- Holds a spare microplate on top of an analyzer's housing, so that it can't slide off when the bench is knocked.
- Microplate: 85.48 x 127.76 mm footprint, 14.35 mm high, with a skirt 2.4 mm high. People pick it up by its long sides with thumb and fingers.
- Seat: flat, powder-coated sheet. From the parked plate's centre it is free for 63 mm to the right, 100 mm to the left, 73 mm to the front and 80 mm to the back; the plate's long side runs front to back.
- The plate may stand directly on the sheet.
- Load: a filled plate of 0.15 kg.
- Wiped with disinfectant.
- One per machine, 400 a year.

Only the plate's edges need holding, so this is an open frame and the plate stands on the housing itself. The opening is 86.48 x 128.76 mm, 0.5 mm free on every side.

Four corner blocks, 7 mm high, 9 mm wide and 27 mm long, guide the plate in. Between them the long sides drop to 3 mm over 85 mm, so fingers reach the plate above its skirt. The ends are 3 mm high too, still higher than the 2.4 mm skirt, so they stop it sliding.

Outside, the frame measures 104.5 x 138.8 mm and lies wholly on flat sheet. It is routed from ABS plate in one set-up from above, since all its steps face up; its flat underside can be bonded.

The model, in CadQuery:

```python
"""Parking frame."""

import cadquery as cq

PLATE_SIZE = (85.48, 127.76, 14.35)

w, length = PLATE_SIZE[0] + 1, PLATE_SIZE[1] + 1

opening = cq.Workplane("XY").rect(w, length).extrude(7).edges("|Z").fillet(3.2)
gaps = (
    cq.Workplane("XY", origin=(0, 0, 3))
    .rect(w + 30, length - 44)
    .extrude(4)
    .union(cq.Workplane("XY", origin=(0, 0, 3)).rect(w, length + 20).extrude(4))
)

frame = (
    cq.Workplane("XY")
    .rect(w + 18, length + 10)
    .extrude(7)
    .edges("|Z")
    .fillet(1)
    .cut(gaps)
    .cut(opening)
)

result = frame
```
